Background: an outdoor cabinet's polyester door hangs on three hinges, hidden behind its rim. Design the half on the door. The pin's axis is the datum; "front" is towards the door's face.
- Pin 6 mm. The cabinet's knuckle is 16 mm long and 11 mm across, and two ribs as wide as it slope away inboard, towards the cabinet.
- Door bosses for 4.2 mm screws: 16 mm inboard, 18.5 mm above and below the middle, their ends 2.5 mm behind the axis. Ribs of the same height run on to 30 mm inboard. The seal's track starts 38 mm inboard.
- The door's rim passes 4.8 mm outboard. It has a notch 40 mm long, whose floor is 6.5 mm in front of the axis.
- At 120 degrees the leaf must land on fixed shoulders, 35 mm long overall, that face outboard. Their faces lie 2 mm inboard of the axis and start 6 mm behind it.
- Loads per hinge: 165 N at the pin when shut, 14.7 Nm at the stop.
- Make 24,000 a year, for outdoor use.

The leaf straddles the knuckle with two arms, 48 mm long overall and 17.6 mm apart. Beyond the middle 35 mm they are cut back to 4.2 mm outboard of the axis, so they pass behind the rim. Within it, toes reach out through the notch and meet the shoulders at 120 degrees. The toes lie 0.2 mm from the notch's floor, so the door backs them when the stop is loaded.

Shut, the pin pulls the leaf off its bosses. A heel 30 mm inboard gives it something to pivot on: 165 x 30 / 14 / 2 is about 180 N per screw.

A bar at the heel joins the arms, hollowed 3.5 mm underneath to clear the other half's ribs. A 3.6 mm rib stiffens each arm beside the gap.

This much shape at 24,000 a year suits zinc die casting. The back is flat for the parting line, and two side cores form the pin holes.

CAD program (FreeCAD, mm):

```python
"""Door leaf."""

import math

import FreeCAD as App
import Part
from FreeCAD import Vector

DRAFT = 1
PLAY = 0.2
DOOR_CLEAR = 4.8
BOSS_Z = -15.5
HINGE_Z = -13
SWING = 120
KNUCKLE_R, KNUCKLE, STOP_LENGTH, LEAF_LENGTH, END_PLAY = 5.5, 16, 35, 48, 1.6
LEAF_HOLES, LEAF_HEEL, LEAF_RIB = [(-16, -18.5), (-16, 18.5)], 30, 3.6
NOTCH_CLEAR = 6.5
STOP_IN = 2
OPEN = App.Rotation(Vector(0, 0, 1), SWING)
TOE = [(2.3, -KNUCKLE_R), (5.2, -2.4), *[tuple(OPEN.multVec(Vector(-STOP_IN, -down, 0)))[:2] for down in (5.3, 9.2)]]
HINGE_PIN = 6


def outline(length, width, corner, z):
    """A rectangle about the z axis, with rounded corners if `corner` is not 0."""
    x, y = length / 2 - corner, width / 2 - corner
    centres = [Vector(x, y, z), Vector(-x, y, z), Vector(-x, -y, z), Vector(x, -y, z)]
    if not corner:
        return Part.makePolygon(centres + centres[:1])
    arcs = [Part.makeCircle(corner, c, Vector(0, 0, 1), 90 * i, 90 * (i + 1)) for i, c in enumerate(centres)]
    edges = []
    for arc, following in zip(arcs, arcs[1:] + arcs[:1]):
        edges += [arc, Part.makeLine(arc.Vertexes[-1].Point, following.Vertexes[0].Point)]
    return Part.Wire(edges)


def prism(length, width, height, corner=0, at=(0, 0, 0), draft=DRAFT):
    """A block that stands on `at`, or hangs from it if its height is negative, and narrows by the draft."""
    inset = abs(height) * math.tan(math.radians(draft))
    base = outline(length, width, corner, 0)
    end = outline(length - 2 * inset, width - 2 * inset, corner and corner - inset, height)
    return Part.makeLoft([base, end], True, True).translated(Vector(*at))


def half_bore(start, end, side):
    """The hole for a hinge pin, from the middle of the hinge outward; it widens by its core's draft."""
    radius = (HINGE_PIN + PLAY) / 2
    wide = radius + (end - start) * math.tan(math.radians(0.7))
    axis = Vector(0, side, 0)
    straight = Part.makeCylinder(radius, start, Vector(0, 0, 0), axis)
    return straight.fuse(Part.makeCone(radius, wide, end - start, axis * start, axis))


ARM_BORE = (KNUCKLE / 2, LEAF_LENGTH / 2)


def bridge_hollow():
    """Room for the body leaf's ribs under the bar that joins the door leaf's arms."""
    return prism(2 * LEAF_HEEL + 4, KNUCKLE + END_PLAY, 3.5, 0, (0, 0, -KNUCKLE_R), 4)


top, seat, gap = NOTCH_CLEAR - PLAY, BOSS_Z - HINGE_Z, KNUCKLE + END_PLAY
profile = [*TOE, (TOE[-1][0] - 0.1, top), (-8, top), (-LEAF_HEEL - 1, 1), (-LEAF_HEEL - 1, -KNUCKLE_R)]
points = [Vector(x, -LEAF_LENGTH, z) for x, z in profile]
leaf = Part.Face(Part.makePolygon(points + points[:1])).extrude(Vector(0, 2 * LEAF_LENGTH, 0))
leaf = leaf.common(prism(2 * LEAF_HEEL, LEAF_LENGTH, 13, 2, (0, 0, -KNUCKLE_R)))
leaf = leaf.cut(prism(2 * (LEAF_HEEL - 6), gap, -13, 1, (0, 0, 13 - KNUCKLE_R)))
leaf = leaf.cut(bridge_hollow())
for side in (-1, 1):
    # seats for the door's bosses
    y = side * (gap + 2 * LEAF_RIB + 20) / 2
    leaf = leaf.cut(prism(30, 20, -10, 1, (-22, y, seat + 10)))
    # beyond the toes the arms pass behind the door's rim
    y = side * (STOP_LENGTH + 20) / 2
    leaf = leaf.cut(prism(20, 20, -13, 1, (14.2, y, 13 - KNUCKLE_R)))
    leaf = leaf.cut(half_bore(*ARM_BORE, side))
for x, y in LEAF_HOLES:
    leaf = leaf.cut(Part.makeCylinder(DOOR_CLEAR / 2, 40, Vector(x, y, -20)))

result = leaf.removeSplitter()
Part.show(result)
```
